The right flank of a container carrier is closed by a skirt in three lengths; this is the foremost. Positions run aft from the vehicle's front, heights from the road, widths from its centreline.

- It ends at 5,700 mm, bonded edge to edge to the next length. That one has its face at 1,245 mm, from 215 to 1,085 mm high, with a recess 20 mm deep from 385 to 605 mm high. Below 325 mm its face leans in, to 1,231 mm at the foot; its top and bottom edges turn in to 1,190 mm.
- In front, a separate wheel arch covers its edge: 665 mm to either side of the axle at 3,250, 1,112 mm high, with corners of 525 mm radius.
- Bonded hooks carry it at 4,400 and 5,700 mm. Their outer faces lie at 1,241 mm (1,020 high) and 1,221 mm (495 high). They slide along their rails; the joined skirt is screwed to its rail only at 6,800 mm, on the next length.
- A 77 GHz radar at 4,178 mm, 800 high, looks out through it; its front is at 1,206 mm.
- Sun, stones, salt.
- The trimming table takes 2.5 m.
- 50 a year.

The radar rules out metal, and 50 a year rules out a costly mould. I form ASA hot over a tool to a wall of 3.5 mm, rout its edges and paint it. At 2,120 mm it fits the trimming table.

The radar sets the wall. Half a wave of 77 GHz is about 1.16 mm long in ASA, and three of them make 3.48 mm, so 3.5 mm lets nearly all of the beam through where it meets the panel squarely. A wall of 4 mm would hold nearly three and a half and throw back about a fifth. The sheet thins as it is formed, so it starts thicker, and the wall is gauged in front of the radar, paint included: within 0.1 mm of 3.5, it throws back less than a twentieth. The paint holds no metal flakes. Half a millimetre is left between the wall and the hooks, which their adhesive fills.

The hooks lie at two depths, 20 mm apart, so the panel needs a step between them. The next length's recess gives the pattern: I carry it forward, then let its upper edge climb toward the wheel arch. Both lower hooks land on the recess floor and both upper ones on the outer face. The recess also passes in front of the radar, whose face it clears by just over 15 mm. Its sides slope at 45° and its edges are rounded, so the panel comes off the tool.

Top and bottom edges turn inward, which stiffens the long sheet. The front edge follows the wheel arch 25 mm inside its outline, so the arch hides the cut, except for a few millimetres at the very top. Over 40 °C the panel grows by about 8 mm, which the sliding hooks allow. As the skirt is held at 6,800 mm, the front edge moves by about 12 mm, and stays within the 25 mm that the arch covers.

The part in build123d (millimetres):

```python
"""Skirt front right."""

import math
from bisect import bisect
from functools import cache
from itertools import accumulate, pairwise
from build123d import *

LENGTH = 15600
HALF_WIDTH = 1275
AXLES = (1700, 3250, 10450, 12050, 13650)
SEAT = 1200
WALL = 3.5  # three half-waves of the 77 GHz radar that looks through it
NOSE_WALL = 3.5
SEAM = 0.18
BOW = 5500  # radius of the front in plan
SKIN_BACK = 2100
NOSE_ROWS = (  # height, front, half width, corner radius
    (980, 125, 1165, 420), (1950, 125, 1165, 420), (2250, 140, 1165, 415), (2550, 185, 1162, 395), (2800, 255, 1157, 365),
    (3000, 345, 1148, 330), (3120, 440, 1136, 300), (3200, 560, 1105, 265), (3245, 780, 1010, 235), (3260, 1130, 730, 200))
FLARE, FLARE_RUN, FLARE_END = 14, 90, 1470
FLARE_LINE = ((250, 1150), (1150, 1400))  # y, z of the crease above the lower edge
SIDE = 1245  # outer face of the skirt
SKIRT_Z, SKIRT_DEPTH, SKIRT_SEAMS = (215, 1085), 55, (5700, 7900)  # three lengths fit the router
SCOOP_Z, SCOOP_DEPTH, SCOOP_START, SCOOP_KNEE = (385, 605), 20, 3830, 4930
ARCH_OUT = (665, 1112, 525)


def polygon(corners):
    """A face through corners (u, v), each rounded if it has a radius as third number."""
    points = [Vector(c[0], c[1]) for c in corners]
    ends, edges = [], []
    for k, corner in enumerate(corners):
        here = points[k]
        back, on = (points[k - 1] - here).normalized(), (points[(k + 1) % len(points)] - here).normalized()
        radius, half = corner[2] if len(corner) > 2 else 0, math.radians(back.get_angle(on)) / 2
        reach = radius / math.tan(half) if radius else 0
        crown = here + (back + on).normalized() * (radius / math.sin(half) - radius) if radius else None
        ends.append((here + back * reach, crown, here + on * reach))
    for (start, crown, end), following in zip(ends, ends[1:] + ends[:1]):
        if crown is not None:
            edges.append(Edge.make_three_point_arc(start, crown, end))
        if (following[0] - end).length > 1e-6:
            edges.append(Edge.make_line(end, following[0]))
    face = Face(Wire(edges))
    return face if face.normal_at().Z > 0 else -face


def block(x, y, z, mode=Mode.ADD):
    """A box between the limits x, y and z, in the part that is being built."""
    with Locations((min(x), min(y), min(z))):
        Box(abs(x[1] - x[0]), abs(y[1] - y[0]), abs(z[1] - z[0]), align=Align.MIN, mode=mode)


def polar(radius, angle):
    return radius * math.cos(math.radians(angle)), radius * math.sin(math.radians(angle))


def ramp(value, start, end):
    """Rises smoothly from 0 at start to 1 at end."""
    t = min(max((value - start) / (end - start), 0), 1)
    return t * t * (3 - 2 * t)


def eased(rows, height):
    """The row at that height, on curves that pass through the given rows and never overshoot them."""
    steps = [b[0] - a[0] for a, b in pairwise(rows)]
    rates = [[(v - u) / h for u, v in zip(a, b)] for (a, b), h in zip(pairwise(rows), steps)]
    slopes = [rates[0], *([2 * p * q / (p + q) if p * q > 0 else 0 for p, q in zip(a, b)] for a, b in pairwise(rates)), rates[-1]]
    k = min(max(bisect([row[0] for row in rows], height) - 1, 0), len(steps) - 1)
    t, h = (height - rows[k][0]) / steps[k], steps[k]
    return [(1 + 2 * t) * (1 - t) ** 2 * a + t * (1 - t) ** 2 * h * p + t * t * (3 - 2 * t) * b + t * t * (t - 1) * h * q
            for a, b, p, q in zip(rows[k], rows[k + 1], slopes[k], slopes[k + 1])]


def along_girth(rows):
    """The rows, each led by its distance from the first along the skin."""
    runs = accumulate((math.hypot(b[0] - a[0], b[1] - a[1]) for a, b in pairwise(rows)), initial=0)
    return [(run, *row) for run, row in zip(runs, rows)]


def plan_point(front, half, corner, u):
    """A place on the outline in plan, and the way it faces: u runs 0 to 1 on the bow, to 2 on the corner, to 3 on the side."""
    meet = math.asin((half - corner) / (BOW - corner))
    middle = front + BOW - (BOW - corner) * math.cos(meet)
    side, u = math.copysign(1, u), abs(u)
    angle = meet * u if u < 1 else meet + (math.pi / 2 - meet) * min(u - 1, 1)
    out = Vector(side * math.sin(angle), -math.cos(angle))
    if u < 1:
        return Vector(0, front + BOW) + out * BOW, out
    return Vector(side * (half - corner), middle + max(u - 2, 0) * (SKIN_BACK - middle)) + out * corner, out


NOSE_GIRTH = along_girth(NOSE_ROWS)


def nose_skin(u, girth):
    z, *outline = eased(NOSE_GIRTH, girth)[1:]
    place, out = plan_point(*outline, u)
    (y0, z0), (y1, z1) = FLARE_LINE
    crease = z0 + (z1 - z0) * ramp(place.Y, y0 - 200, y1 + 200)
    flare = FLARE * ramp(z, crease, crease - FLARE_RUN) * ramp(place.Y, FLARE_END, y1)
    return place + out * flare + Vector(0, 0, z)


def lofted(skin, levels, inset, roofed, bow=6):
    """The solid inside a skin, set in by inset square to its surface."""
    half = [k / bow for k in range(1, bow + 1)] + [1 + k / 10 for k in range(1, 11)] + [2 + (k / 14) ** 1.15 for k in range(1, 15)]
    half = sorted(half + [0.962, 0.985, 1.035, 1.965, 2.008, 2.022])  # closer where the curvature changes
    columns = [-u for u in reversed(half)] + [0] + half
    spacing = list(accumulate(((skin(b, 0) - skin(a, 0)).length for a, b in pairwise(columns)), initial=0))
    sections = []
    for girth in levels:
        points = []
        for u in columns:
            out = (skin(u + 0.001, girth) - skin(u - 0.001, girth)).cross(skin(u, girth + 0.1) - skin(u, girth - 0.1))
            if girth in (levels[0], levels[-1]):
                out = Vector(0, 0, 1) if roofed and girth else Vector(out.X, out.Y)
            points.append(skin(u, girth) - out.normalized() * inset)
        sections.append(Wire([Edge.make_spline(points, parameters=spacing), Edge.make_line(points[-1], points[0])]))
    return Solid.make_loft(sections)


@cache
def nose_body(inset):
    total = NOSE_GIRTH[-1][0]
    return lofted(nose_skin, [total * (0.35 * k / 64 + 0.65 * ramp(k, 0, 64)) for k in range(65)], inset, True)


def view(angle):
    """The upright plane seen from that many degrees round from the front toward the left side."""
    across, depth = polar(1, angle)
    return Plane((0, 0, 0), x_dir=(across, depth, 0), z_dir=(depth, -across, 0))


def skin_wall(body):
    return NOSE_WALL if body is nose_body else WALL


def panel(body, limits, angle=0, openings=(), outer=0, wall=None):
    """The part of a skin that lies within limits (x, y, z), less the openings as seen from angle."""
    with BuildPart() as part:
        block(*((low + SEAM / 2, high - SEAM / 2) for low, high in limits))
        add(body(outer), mode=Mode.INTERSECT)
        add(body(outer + (wall or skin_wall(body))), mode=Mode.SUBTRACT)
        for opening in openings:
            extrude(view(angle) * opening, amount=LENGTH, both=True, mode=Mode.SUBTRACT)
    return part.part


def arch_outline(half, top, radius, foot=0):
    return [(-half, foot), (-half, top, radius), (half, top, radius), (half, foot)]


@cache
def skirt_body(inset):
    """The whole skirt as a solid: turned in at top and bottom, with a scoop that drops from the second arch and runs aft."""
    (foot, top), (low, high), bevel = SKIRT_Z, SCOOP_Z, inset * math.tan(math.radians(22.5))
    back, face = SIDE - SKIRT_DEPTH - 20, SIDE - inset
    section = polygon([(back, foot - 4), (SIDE - 14, foot, 24), (SIDE, foot + 110, 200), (SIDE, top, 24), (back, top + 6)])
    slope = (top - high) / (SCOOP_KNEE - SCOOP_START)
    start, end = AXLES[1] + 100, AXLES[2] - 100
    scoop = polygon([(start, low, 50), (end, low, 50), (end, high, 50), (SCOOP_KNEE, high, 60), (SCOOP_START + 110, top - 110 * slope, 50), (start, top - 110 * slope, 50)])
    with BuildPart() as part:
        extrude(Plane.XZ.offset(-AXLES[1]) * Face(section.outer_wire().offset_2d(-inset) if inset else section.outer_wire()), amount=AXLES[2] - AXLES[1], dir=(0, 1, 0))
        mouth = scoop.outer_wire().offset_2d(bevel + 5, kind=Kind.INTERSECTION)
        extrude(view(90).offset(face + 5) * Face(mouth), amount=SCOOP_DEPTH + 5, dir=(-1, 0, 0), taper=45, mode=Mode.SUBTRACT)
        for level, radius in ((face, 30 - inset), (face - SCOOP_DEPTH, 20 + inset)):
            fillet(part.edges().filter_by(lambda e: abs(e.bounding_box().center().X - level) < 0.01 and low - 30 < e.center().Z < top - 30 and AXLES[1] + 1 < e.center().Y < AXLES[2] - 1), radius)
    return part.part


def arch_cut(axle, lap=25):
    """The opening in a white panel that an arch covers."""
    return Pos(AXLES[axle], 0) * polygon(arch_outline(*(size - lap for size in ARCH_OUT)))


SKIRT_X, SKIRT_HIGH = (SIDE - SKIRT_DEPTH, HALF_WIDTH), (0, SEAT)


def skirt_front_trim():
    return (SKIRT_X, (AXLES[1] + 330, SKIRT_SEAMS[0]), SKIRT_HIGH), 90, [arch_cut(1)]


@cache
def make_skirt_front_left():
    return panel(skirt_body, *skirt_front_trim())


shape = make_skirt_front_left()

with BuildPart() as part:
    add(shape)
    mirror(about=Plane.YZ, mode=Mode.REPLACE)

result = part.part
```
